A guitar capo's short handle is a painted casting, hollow from the side, and needs a cover that also gives the fingers grip. Sizes are mm from the capo's pivot, in side view.

The recess is 1.5 deep with sides closing 5° toward its floor. Its rim lies 0.2 outside this outline (x, y, corner radius): (-30, 4.8, 0.5), (-23.7, -11.3, 0.5), (-28.5, -10.8, 9), (-40.5, -2.3, 32), (-58.4, 1.3, 12), (-64, -10.4, 2.3), (-68.5, -6.5, 5), (-68.5, 2, 10), (-61.5, 9, 9), (-44, 3.3, 38). Only a ledge about 0.8 wide supports the cover; behind the rest is open space.

It may stand 1.5 proud. Sweat, hot cars and finger pressure are all it meets. It should look finished in a shop window. 100,000 a year for this side.

The cover carries little load but has a curved outline and a fine texture, which suits an injection moulding in black ABS, glued to the ledge.

It fills the outline given, so the 0.2 mm round it is left for glue. The base is 1.5 mm thick, which brings its border flush with the rim, and its sides lean 5° like the recess.

Inside a plain border 0.6 mm wide, two fields stand 0.3 mm proud. They carry dimples 0.25 mm deep at 1.5 mm pitch for grip. Dimple centres keep at least 0.4 mm from the field's edge, so no half dimples break it. The mould forms them directly, with no second operation.

Between the fields is a smooth panel, 0.5 mm proud. At 2 mm it is the thickest place, not far from the 1.5 mm border, so the wall stays fairly even.

The part in CadQuery (millimetres):

```python
"""Near inlay. A plain border round two dimpled fields, with a smooth panel between them."""

import math

import cadquery as cq

CORE_DRAFT = 5
BAR_LEAN = 20.5
INLAY = [(-30, 4.8, 0.5), (-23.7, -11.3, 0.5), (-28.5, -10.8, 9), (-40.5, -2.3, 32), (-58.4, 1.3, 12),
         (-64, -10.4, 2.3), (-68.5, -6.5, 5), (-68.5, 2, 10), (-61.5, 9, 9), (-44, 3.3, 38)]
INLAY_THICK = 1.5
BORDER, FIELD_HIGH, PANEL_HIGH = 0.6, 0.3, 0.5
PANEL_LEFT, PANEL_RIGHT, PANEL_REACH = (-48, 2), (-35.7, 1), 12
DIMPLE_R, DIMPLE_DEEP, DIMPLE_PITCH, DIMPLE_GRID = 0.4, 0.25, 1.5, (28, 23)


def slanted(start, lean, down, across=0):
    """The point (x, y) so far down a leaning line, and so far to its right."""
    turn = math.radians(lean)
    return (start[0] + across * math.cos(turn) + down * math.sin(turn),
            start[1] + across * math.sin(turn) - down * math.cos(turn))


def outline(corners):
    wire = cq.Wire.makePolygon([cq.Vector(x, y, 0) for x, y, _ in corners], close=True)
    for x, y, radius in corners:
        corner = min(wire.Vertices(), key=lambda v: (v.Center() - cq.Vector(x, y, 0)).Length)
        wire = wire.fillet2D(radius, [corner])
    return wire


def inset(wire, amount):
    return wire.offset2D(-amount)[0]


def boss(wire, height, taper):
    """The outline raised along Z, with tapering sides."""
    return cq.Workplane("XY").add(wire).toPending().extrude(height, taper=taper)


rim = outline(INLAY)
field = inset(rim, BORDER)
panel = cq.Wire.makePolygon(
    [cq.Vector(*point, 0) for point in (
        slanted(PANEL_LEFT, 0, -PANEL_REACH), slanted(PANEL_LEFT, 0, PANEL_REACH),
        slanted(PANEL_RIGHT, BAR_LEAN, PANEL_REACH), slanted(PANEL_RIGHT, BAR_LEAN, -PANEL_REACH))],
    close=True)

# The field stands at panel height only within the panel
steps = boss(rim, FIELD_HIGH, 0).union(boss(panel, PANEL_HIGH, CORE_DRAFT))
raised = boss(field, PANEL_HIGH, CORE_DRAFT).intersect(steps)
inlay = boss(rim, -INLAY_THICK, CORE_DRAFT).union(raised)

# Whole dimples only, on the outer side of each panel edge
room = boss(inset(field, DIMPLE_R), FIELD_HIGH + DIMPLE_R, 0).val()
columns, rows = DIMPLE_GRID[0] // 2, DIMPLE_GRID[1]
for start, lean, side in ((PANEL_LEFT, 0, -1), (PANEL_RIGHT, BAR_LEAN, 1)):
    middle = slanted(start, lean, 0, side * columns * DIMPLE_PITCH / 2)
    dimples = (
        cq.Workplane("XY", origin=(*middle, FIELD_HIGH - DIMPLE_DEEP + DIMPLE_R))
        .transformed(rotate=(0, 0, lean))
        .rarray(DIMPLE_PITCH, DIMPLE_PITCH, columns, rows)
        .filter(lambda p: room.isInside(p))
        .sphere(DIMPLE_R, combine=False)
    )
    inlay = inlay.cut(dimples)

result = inlay
```
